Two fire hoses join into one pipe at the back of a firefighting robot. This part is one of the inlet's two arms, and both arms are identical.

- The arms start at the centre of a flange 136 mm in diameter with a 70 mm bore. Each leans 35 degrees away from the flange's axis, in one plane.
- They are welded to the flange and to each other.
- The outer end enters a valve housing's socket, 76.5 mm in bore and 4 mm deep. The housing is 82 mm in outside diameter.
- A welding torch needs 20 mm between the two housings.
- Each arm carries 20 L/s at 0.8 MPa, and a hose pull of 550 N.
- Dirty water may stand in it.
- 200 a year are needed.

Standard stainless tube of 76.2 x 3 mm fits the housing's socket and resists standing water. Its 70.2 mm bore passes 20 L/s at 5.2 m/s. It matches the flange's bore only across the plane of the arms. In that plane the slanted cut reaches 35.1 / cos 35 = 42.9 mm from the centre and the flange's bore 35 mm, so a ledge of up to 7.9 mm stands in the stream at each arm's outer side and costs some pressure.

The inner end has two cuts through one point on the tube's axis. A saw makes the 35 degree mitre that lies on the flange. A mill then cuts the face that meets the other arm, on the plane midway between them. Being symmetrical, one shape serves left and right.

The length on the axis is 81 mm, which leaves 21 mm between the housings for the torch. At 60 mm they would collide. Pressure puts 0.8 x 70.2 / (2 x 3) = 9.4 MPa in the plain tube. The welded crotch is weaker and is to be proved by a pressure test.

The model, in build123d:

```python
"""Y branch. Mitred to the flange, and cut back to the plane on which it meets its twin.

The origin is the centre of the flange's face. Z runs along the arm's own axis, 35 degrees from the flange's.
"""

import math
from build123d import *

def heading(degrees):
    return math.cos(math.radians(degrees)), math.sin(math.radians(degrees))


PIPE_D = 76.2
PIPE_WALL = 3
Y_ANGLE = 35
BRANCH_L = 81


def annulus(outer, bore, plane=Plane.XY):
    with BuildSketch(plane) as shape:
        Circle(outer / 2)
        Circle(bore / 2, mode=Mode.SUBTRACT)
    return shape.sketch


c, s = heading(Y_ANGLE)
with BuildPart() as branch:
    extrude(annulus(PIPE_D, PIPE_D - 2 * PIPE_WALL), BRANCH_L, both=True)
    split(bisect_by=Plane((0, 0, 0), z_dir=(-s, 0, c)))
    split(bisect_by=Plane((0, 0, 0), z_dir=(c, 0, s)))

result = branch.part
```
